- One sheet of the stator stack of a four-pole, three-phase motor. The stack is 310 long and is also the motor's outer body.
- 1.24 million sheets a year. One press tool must make this sheet and the rotor's.
- From the shaft axis: the rotor is 188.8 across and needs an air gap of 0.6.
- Winding: four slots to each pole and phase; each slot takes 66 wires of 1.25 with a liner and wedge.
- End brackets: octagons 310 across flats, corners cut by 46.
- Tie bolts: eight M10 at (±53, ±143) and (±143, ±53).
- Forced air enters at the four corners, outside radius 153. It may carry coolant mist and must not reach the winding.

Alternating flux calls for thin silicon steel, and the quantity for a stamping die. I use M400-50A, 0.5 thick, so 620 sheets make the stack. The rotor's sheet drops out of the 190 mm bore in the same strip.

Four poles, three phases and four slots each give 48 slots. They widen from 6.2 to 9.2, which keeps the teeth parallel at about 6.6 mm. Each slot has about 177 mm², and its 81 mm² of copper fills 46%. The 3 mm mouth lets the wires in a few at a time.

One pole's flux passes 12 teeth and splits two ways: 12 × 6.6 × 2/π / 2 is 25 mm of iron. Behind the slots there are 32 mm at the ducts and 26 at the tie bolts, so the yoke isn't the bottleneck.

Each corner has ten ducts between fins of 2.5, inside an outer wall of 7. The fins carry heat out of the iron into the air.

The model, in build123d:

```python
"""Stator lamination."""

import math
from build123d import *

HALF_WIDTH, CORNER_CUT, CORNER_R = 155, 46, 6
CLEARANCE = {3: 3.4, 4: 4.5, 5: 5.5, 6: 6.6, 8: 9, 10: 11}
SHEET = 0.5
STATOR_BORE = 190
SLOTS, SLOT_MOUTH = 48, 3
SLOT_TOP, SLOT_BOTTOM, SLOT_TOP_W, SLOT_BOTTOM_W = 97.5, 121, 6.2, 9.2
DUCT_WALL, DUCT_INNER, DUCT_EDGE = 7, 153, 72
DUCT_WEBS = dict.fromkeys(range(-12, 13, 3), 2.5)  # the stack's cooling fins, by angle from the diagonal: width
TIE_ASIDE = 53
TIE_OUT = 143
TIE_BOLTS = [p for a in (-TIE_ASIDE, TIE_ASIDE) for o in (-TIE_OUT, TIE_OUT) for p in ((a, o), (o, a))]


def outline(points):
    """A polygon through (x, y) or (x, y, corner radius)."""
    with BuildSketch() as sketch:
        Polygon(*[p[:2] for p in points], align=None)
        for x, y, radius in (p for p in points if len(p) == 3):
            fillet(sketch.vertices().sort_by_distance((x, y, 0))[0], radius)
    return sketch.sketch


def octagon(inset=0.0):
    """The body's outline, drawn in by inset."""
    with BuildSketch() as sketch:
        Rectangle(2 * (HALF_WIDTH - inset), 2 * (HALF_WIDTH - inset))
        chamfer(sketch.vertices(), CORNER_CUT - inset * (2 - math.sqrt(2)))
        fillet(sketch.vertices(), max(CORNER_R - inset, 3))
    return sketch.sketch


def air_corners(inner, side, top, ribs, rounding=0.0):
    """The cooling passages of all four corners: outside the radius inner, beyond x = top and y = side, parted by ribs."""
    with BuildSketch() as sketch:
        add(octagon(DUCT_WALL))
        Circle(inner, mode=Mode.SUBTRACT)
        Rectangle(2 * top, 2 * HALF_WIDTH, mode=Mode.SUBTRACT)
        Rectangle(2 * HALF_WIDTH, 2 * side, mode=Mode.SUBTRACT)
        for angle, width in ribs.items():
            with PolarLocations(HALF_WIDTH, 4, 45 + angle):
                Rectangle(HALF_WIDTH, width, mode=Mode.SUBTRACT)
        if rounding:
            offset(amount=-rounding)
            offset(amount=rounding)
    return sketch.sketch


def stator_slot(mouth=True):
    """One slot along +X, with its round bottom."""
    half = [(SLOT_TOP, SLOT_TOP_W / 2), (SLOT_BOTTOM, SLOT_BOTTOM_W / 2, 3)]
    if mouth:
        half = [(STATOR_BORE / 2 - 1, SLOT_MOUTH / 2), (SLOT_TOP - 1.2, SLOT_MOUTH / 2), *half]
    return [*[(x, -y, *r) for x, y, *r in half], *half[::-1]]


def stator_ducts():
    return air_corners(DUCT_INNER, DUCT_EDGE, DUCT_EDGE, DUCT_WEBS)


with BuildPart() as part:
    with BuildSketch():
        add(octagon())
        Circle(STATOR_BORE / 2, mode=Mode.SUBTRACT)
        with PolarLocations(0, SLOTS, 180 / SLOTS):
            add(outline(stator_slot()), mode=Mode.SUBTRACT)
        add(stator_ducts(), mode=Mode.SUBTRACT)
        with Locations(*TIE_BOLTS):
            Circle(CLEARANCE[10] / 2, mode=Mode.SUBTRACT)
    extrude(amount=SHEET)

result = part.part
```
